A 43 kg battery stands on rubber pads in a tractor's box, 77 mm away from the front and rear walls, and four identical holders must keep it there through jolts of 3 g in any direction. Take the battery's top, at the wall's inner face, as datum. The battery has an M8 thread in its top 95 mm from the wall. The wall takes two M8 bolts from outside, 17 and 156 mm below the datum, and there's no room for a spanner behind it. The lid's rim is 24 mm above the datum. The battery is lifted out for service, so the holders must come off. That makes 960 a year.

Wall and battery top are at right angles, so an angle of folded strip joins them directly. It is S235, 40 mm wide and 4 thick, cut by laser and bent once, then zinc-plated.

A jolt of 3 g puts 43 x 9.81 x 3 / 4 = 316 N on each clamp. Both ends are bolted down and can't tilt, so the top leg sees half of 316 N x 95 mm, or 15 N m. At the screw hole, where 31 mm of width remain, that is about 180 MPa against 235. Three millimetres would reach 320 and bend.

The top leg runs 14 mm past the centre of its 9 mm hole. The upright leg reaches 170 mm below the battery's top and has two 10.5 mm holes for self-clinching nuts, since nobody can reach behind it. Their wide spacing stops the clamp from rocking on the wall. The strip rises only 4 mm above the battery, so a flat screw head fits below the rim.

CAD program (CadQuery, mm):

```python
"""Pack clamp. The origin lies on the box's wall, level with the pack's top; it reaches over the pack toward +y."""

import cadquery as cq

BOX_D = 430
BOX_Z = 468
TUB_T = 3
FLOOR_Z = BOX_Z + TUB_T
BOLT_Z = (513, 652)
CLINCH_HOLE = 10.5
MEMBER_H = 25
DECK_Z = FLOOR_Z + MEMBER_H
PACK_W = 270
PACK_H = 170
PAD_T = 3
PACK_Z = DECK_Z + PAD_T
PACK_TOP, PACK_SCREW_Y = PACK_Z + PACK_H, PACK_W / 2 - 18
CLAMP_W, CLAMP_T = 40, 4

screw = BOX_D / 2 - TUB_T - PACK_SCREW_Y
end = screw + 14
bottom = BOLT_Z[0] - 14 - PACK_TOP

# The section of a folded sheet: the inside radius is one thickness.
clamp = (
    cq.Workplane("YZ")
    .moveTo(end, CLAMP_T)
    .lineTo(2 * CLAMP_T, CLAMP_T)
    .tangentArcPoint((0, -CLAMP_T), relative=False)
    .lineTo(0, bottom)
    .lineTo(CLAMP_T, bottom)
    .lineTo(CLAMP_T, -CLAMP_T)
    .tangentArcPoint((2 * CLAMP_T, 0), relative=False)
    .lineTo(end, 0)
    .close()
    .extrude(CLAMP_W / 2, both=True)
)

bolt_holes = (
    cq.Workplane("XZ")
    .pushPoints([(0, z - PACK_TOP) for z in BOLT_Z])
    .circle(CLINCH_HOLE / 2)
    .extrude(-CLAMP_T)
)
screw_hole = cq.Workplane("XY").center(0, screw).circle(4.5).extrude(CLAMP_T)

result = clamp.cut(bolt_holes).cut(screw_hole)
```
